The lamps of our toy submarine are clear. Each gets a strip on top in the craft's yellow, with a technical-looking pattern through which some of the lamp's light should show.

The strip lies in a recess of the lamp's hood. Taking x from the recess's front edge and height from its floor, the recess is 6.0 mm wide and 1.15 mm deep, with 0.6 mm corners in front. It is open at the rear, where the hood ends at x 29.4 and has fallen almost to the level of the recess's floor. The LED shines beneath the front 9 mm or so. The strip may stand a little proud of the hood.

It carries no load beyond fingers and the odd knock, and lives in fresh water. Two per craft, 200,000 a year. It has to be one colour right through, without paint.

A pattern that lets light through means open cells with thin webs, and filling those webs is the hard part. HIPS flows easily, so it is moulded in yellow HIPS and cemented in.

The strip is 29.2 x 5.9 mm, which leaves 0.05 mm a side in the recess. Its front part is 1.15 mm thick, flush with the hood. There are 18 hexagonal cells, 1.2 mm across flats at a pitch of 1.8 mm, so the webs between them are 0.6 mm. Half cells along the edges are left closed, because their pins in the mould would be too slender.

Behind the cells a plain panel rises by 0.5 mm, then slopes down to 0.9 mm at the rear end. The hood falls more steeply there, so the strip's end stands about 0.8 mm proud of it. All of it lies in one mould half, with 1° of draft on its sides. The cells have 1° too, narrowing from 1.2 mm across flats at the top to 1.16 mm at the floor, where the webs are 0.64 mm thick. With straight walls the strip would shrink onto their 18 pins and drag at the thin webs as it comes out.

The part in CadQuery (millimetres):

```python
"""Lamp insert. The recess's front edge is at X = 15.55, and its floor at Z = 0."""

import math
import cadquery as cq

DRAFT = 1
INSERT_X = (15.6, 44.8)
INSERT_HALF = 2.95
INSERT_THICK = 1.15
INSERT_STEP, INSERT_FALL, INSERT_RISE, INSERT_TIP = 30.6, 38.9, 0.5, 0.9  # the raised panel behind the honeycomb falls to the lamp's rear end
HONEYCOMB_X, HONEYCOMB_COLUMNS, HONEYCOMB_PITCH, HONEYCOMB_CELL = 19.8, 7, 1.8, 1.2  # open cells; their webs are 0.6 thick, so that they fill
CELL_ROUND = 0.25


def cos(degrees):
    return math.cos(math.radians(degrees))


top = INSERT_THICK + INSERT_RISE
lamp_insert = (
    cq.Workplane("XY", origin=(sum(INSERT_X) / 2, 0, 0))
    .sketch()
    .rect(INSERT_X[1] - INSERT_X[0], 2 * INSERT_HALF)
    .vertices()
    .fillet(0.6)
    .finalize()
    .extrude(top, taper=DRAFT)
)
side = (
    cq.Workplane("XZ")
    .polyline([(0, 0), (0, INSERT_THICK), (INSERT_STEP - 0.6, INSERT_THICK), (INSERT_STEP, top), (INSERT_FALL, top), (INSERT_X[1], INSERT_TIP), (INSERT_X[1], 0)])
    .close()
    .extrude(4, both=True)
)
lamp_insert = lamp_insert.intersect(side)

# the half cells along both edges are left closed, as their pins would break
cells = (
    cq.Workplane("XY", origin=(0, 0, INSERT_THICK))
    .pushPoints([(HONEYCOMB_X + k * HONEYCOMB_PITCH * cos(30), n * HONEYCOMB_PITCH / 2) for k in range(HONEYCOMB_COLUMNS) for n in range(k % 2 - 2, 3, 2)])
    .polygon(6, (HONEYCOMB_CELL - 2 * CELL_ROUND) / cos(30))
    .offset2D(CELL_ROUND)  # rounds the corners and brings the cells to their full width
    .extrude(-INSERT_THICK, taper=DRAFT)  # the cells narrow toward the floor, so that the strip comes off their pins
)

result = lamp_insert.cut(cells)
```
